Free-turning rollers sit round the rim of our vehicle's wheels, each on a fixed pin between two iron lugs. I need that pin.

Measure from the roller's middle. Two needle bearings without inner rings, for a 20 mm shaft, are centred at ±66 mm and run directly on the pin. Each lug has a cradle 20.1 mm wide from 82.4 to 87 mm, where it ends in a wall 5 mm thick with an 8.4 mm hole on the pin's axis. The lugs are castings, so their distance varies by a few tenths; the pin must be fixed hard to one lug and must not force the other. The worst load is 11.2 kN, at a standstill, all of it over one bearing. The rollers turn slowly and are greased for life. Quantity: 960 a year.

Needles that run on the pin need a hard, ground surface, while the ends need threads. Ready-made shafting has both: ground to h6, with a 60 HRC skin over a soft core. At 960 a year it only has to be cut, faced, chamfered and tapped.

With 11.2 kN over one bearing, the nearer lug takes 9.96 kN. Its cradle is centred 18.7 mm from the bearing, so the pin bends with 186 N m. In a solid 20 mm section that is 237 MPa.

The two ends differ. One has an M8 thread and is pulled tight against its lug's wall. The other has an M6 thread for a shoulder screw, which keeps the pin in place but lets it move lengthways. The pin is 173.4 mm long for 174 mm between the walls, so it has 0.6 mm for the castings' tolerance. Both threads' holes are 18 mm deep and end short of the bearing's middle.

The model, in OpenSCAD:

```openscad
// Roller pin.
// Shafting is sold ground to h6, with a skin of 60 HRC for the needles and a soft core for the threads.
// The outer end is screwed tight to its lug; the inner end floats on a shoulder screw.

$fn = 96;
eps = 0.01;

PIN_D = 20;
PIN_THREAD = 18;
PIN_FLOAT = 0.6;
PIN_CHAMFER = 1;
SHOULDER_SCREW = [8, 10, 6, 11];  // ISO 7379: shoulder, its length, thread, its length
PIN_END = 87;

module chamfered_rod(d, z0, z1, chamfer) {
    rotate_extrude()
        polygon([
            [0, z0],
            [d / 2 - chamfer, z0],
            [d / 2, z0 + chamfer],
            [d / 2, z1 - chamfer],
            [d / 2 - chamfer, z1],
            [0, z1]
        ]);
}

module roller_pin() {
    inner = PIN_FLOAT - PIN_END;
    difference() {
        chamfered_rod(PIN_D, inner, PIN_END, PIN_CHAMFER);
        translate([0, 0, PIN_END - PIN_THREAD])
            cylinder(d = 8, h = PIN_THREAD + eps);
        translate([0, 0, inner - eps])
            cylinder(d = SHOULDER_SCREW[2], h = PIN_THREAD + eps);
    }
}

roller_pin();
```
